Players push their toes against something at the front of a drum pedal's footboard. That something is your part.

It stands on a flat place on the board. Datum: the middle of a square socket there, 8.4 × 8.4 mm with R1 corners, 1.8 mm deep. The flat is 33.6 mm wide between rounded edges; it runs 9 mm toward the heel, where the tread begins, and 9.1 mm toward the drum, where a fork begins. An M4 screw comes up through the socket and reaches 5.6 mm above its floor.

The toe pushes forward with up to 100 N, in shoes or bare feet, so no sharp edges. The part is in plain sight and swings with the board, so keep it light. Make 20,000 a year.

The toe needs a broad upright face, and the rest only has to hold that face up. A polished A380 die casting does this with little metal.

The face is 33 mm wide and 11 mm high, on a wall that draft thins from 3.8 mm at the foot to about 3 mm at the top. Behind it the sides are scooped out down to a 3 mm foot, leaving an 11 mm wide rib in the middle that slopes toward the drum. The wall alone, loaded at its top edge 8 mm above the foot, sees 100 × 8 / 80 = 10 MPa. The rib also gives depth for the M4 thread, tapped from below so that no screw shows.

Bare feet need a radius of at least 0.5 mm on every outer edge above the foot's underside; left square, the ends of the top and the rims of the scoops and rib would be sharp. So the upright corners are rounded, a 1.2 mm radius runs along the top, round its ends and over the rib's lower end, and the rims have 0.5 mm. The top is rounded after the draft is on, because a rounding drawn on an upright face would meet the drafted one in a blunt ridge.

An 8 mm square spigot sits in the socket with 0.2 mm a side and stops the part turning on its single screw. It is 1.5 mm long, 0.3 mm less than the socket's depth, so that the foot always seats: at the full 1.8 mm, a spigot cast 0.1 mm too long would hold the foot off the board. The screw still has 5.3 mm of thread to hold in.

CAD program (FreeCAD, mm):

```python
"""Toe stop."""

import math

import FreeCAD as App
import Part
from FreeCAD import Vector

DRAFT = 2
CORE_DRAFT = 3
COARSE = {3: 0.5, 4: 0.7, 5: 0.8, 6: 1}  # pitches of metric threads
STOP_W = 33
STOP_L = 16
STOP_H = 11
STOP_FOOT = 3
STOP_WALL = 4
STOP_BOSS = 11
SPIGOT, SPIGOT_H = 8, 1.5  # ends 0.3 above the socket's floor, so that the foot seats
TOP_R, RIM_R = 1.2, 0.5  # no sharp edges for bare feet


def rounded(width, length, radius, z):
    x, y = width / 2 - radius, length / 2 - radius
    corners = [(x, y, 0), (-x, y, 90), (-x, -y, 180), (x, -y, 270)]
    arcs = [Part.makeCircle(radius, Vector(cx, cy, z), Vector(0, 0, 1), a, a + 90) for cx, cy, a in corners]
    edges = []
    for arc, following in zip(arcs, arcs[1:] + arcs[:1]):
        edges += [arc, Part.makeLine(arc.Vertexes[-1].Point, following.Vertexes[0].Point)]
    return Part.Wire(edges)


def drafted(width, length, radius, height, draft):
    """Rounded block on the XY plane that narrows upwards by the draft angle."""
    inset = height * math.tan(math.radians(draft))
    bottom = rounded(width, length, radius, 0)
    top = rounded(width - 2 * inset, length - 2 * inset, radius - inset, height)
    return Part.makeLoft([bottom, top], True, True)


def tapped(at, d, depth):
    """What the drill and tap take away."""
    pitch = COARSE[d]
    r, wide = round(d - pitch, 1) / 2, d / 2
    drilled = depth + 2 * pitch
    outline = [(0, 0), (wide, 0), (wide, depth), (r, depth + 0.01), (r, drilled), (0, drilled + 0.6 * r), (0, 0)]
    profile = Part.Face(Part.makePolygon([at + Vector(x, 0, z) for x, z in outline]))
    return profile.revolve(at, Vector(0, 0, 1), 360)


cast = False

back = -STOP_L / 2
outline = [(back, 0), (-back, 0), (-back, STOP_FOOT + 1), (back + STOP_WALL + 2, STOP_H), (back, STOP_H), (back, 0)]
side = Part.Face(Part.makePolygon([Vector(-STOP_W / 2, y, z) for y, z in outline])).extrude(Vector(STOP_W, 0, 0))
top = max(side.Faces, key=lambda f: f.CenterOfMass.z)
side = side.makeFillet(2.5, [max(top.Edges, key=lambda e: e.CenterOfMass.y)])

scoop = drafted(2 * STOP_L, 2 * STOP_L, 4, STOP_H, -CORE_DRAFT)
floor = min(scoop.Faces, key=lambda f: f.CenterOfMass.z)
scoop = scoop.makeFillet(3, floor.Edges)

# square spigot
spigot = drafted(SPIGOT, SPIGOT, 1, SPIGOT_H, DRAFT).rotated(Vector(0, 0, 0), Vector(1, 0, 0), 180)

stop = drafted(STOP_W, STOP_L, 2, STOP_H, CORE_DRAFT).common(side)
top = max(stop.Faces, key=lambda f: f.CenterOfMass.z)
back_edge = min(top.Edges, key=lambda e: e.CenterOfMass.y)
stop = stop.makeFillet(TOP_R, [back_edge])  # runs on round the ends and down the slope
for x in (STOP_BOSS / 2 + STOP_L, -STOP_BOSS / 2 - STOP_L):
    stop = stop.cut(scoop.translated(Vector(x, back + STOP_WALL + STOP_L, STOP_FOOT)))

# front edges of the two scoop floors
front = -back - STOP_FOOT * math.tan(math.radians(CORE_DRAFT))
rims = [
    e
    for e in stop.Edges
    if abs(e.CenterOfMass.z - STOP_FOOT) < 0.01 and abs(e.CenterOfMass.y - front) < 0.01
]
stop = stop.makeFillet(RIM_R, rims)  # runs on round each scoop
stop = stop.fuse(spigot)
if not cast:
    stop = stop.cut(tapped(Vector(0, 0, -SPIGOT_H), 4, 6.5))

result = stop.removeSplitter()
Part.show(result)
```
